Two lengthwise bearers carry the transformer in our outdoor substation. Their rear ends rest on the sled's end member; their front ends need a beam across the sled, and that is this part.

It spans between two channel girders that face each other. Their webs are 990 mm apart inside, and the top of each lower flange is 10 mm above the ground. The uprights' rear faces are the datum lengthwise. The bearers' front ends stand 100 mm behind it, upright faces from 5 to 105 mm above the ground, with their webs 247 mm to each side of the centre line.

The worst case is the crane lift. The transformer weighs about 700 kg with oil and half of it comes to the front, so each bearer brings about 1.7 kN. The sled is also dragged over rough ground, so nothing may hang below the girders. Rain, snow and −45 to +40 °C. We build 300 stations a year, with one beam in each.

Each bearer loads the beam 495 − 247 = 248 mm from a girder's web, so the bending moment between the bearers is 1,700 × 248 = 0.42 kNm.

A 100 × 50 × 5 channel in S235 fills the 100 mm between uprights and bearers. It lies with its web on top and its flanges down. Bent that way its section modulus is about 6,300 mm³, and the stress is 67 MPa against a yield of 235. This counts the ends as free to turn; welded ends lower it.

With the open side down it cannot hold rain or snow. The rear flange gives each bearer an upright face 50 mm high to be welded to. The flange edges rest on the girders' lower flanges, so the welds there do not carry the weight alone, and the beam stays 10 mm off the ground.

It is sawn square to 990 mm and has no holes, because every joint is welded. Paint follows with the whole frame.

The model, in build123d:

```python
"""Cross member, drawn upside down: its web lies on z = 0 and its flanges point up.

x runs along the beam from the sled's centre line. In the sled the beam is turned over, with the origin 60 mm above the ground and 50 mm behind the uprights' rear faces.
"""

from build123d import *

CUT = Mode.SUBTRACT
CHANNEL_W, CHANNEL_H, CHANNEL_T = 100, 50, 5
HALF = 500


def about(width, middle=0):
    return middle - width / 2, middle + width / 2


def block(xs, ys, zs, mode=Mode.ADD):
    with Locations(tuple(sum(span) / 2 for span in (xs, ys, zs))):
        Box(*(abs(b - a) for a, b in (xs, ys, zs)), mode=mode)


def channel_bar(xs):
    block(xs, about(CHANNEL_W), (0, CHANNEL_H))
    block(xs, about(CHANNEL_W - 2 * CHANNEL_T), (CHANNEL_T, CHANNEL_H), CUT)


with BuildPart() as part:
    channel_bar(about(2 * (HALF - CHANNEL_T)))

result = part.part
```
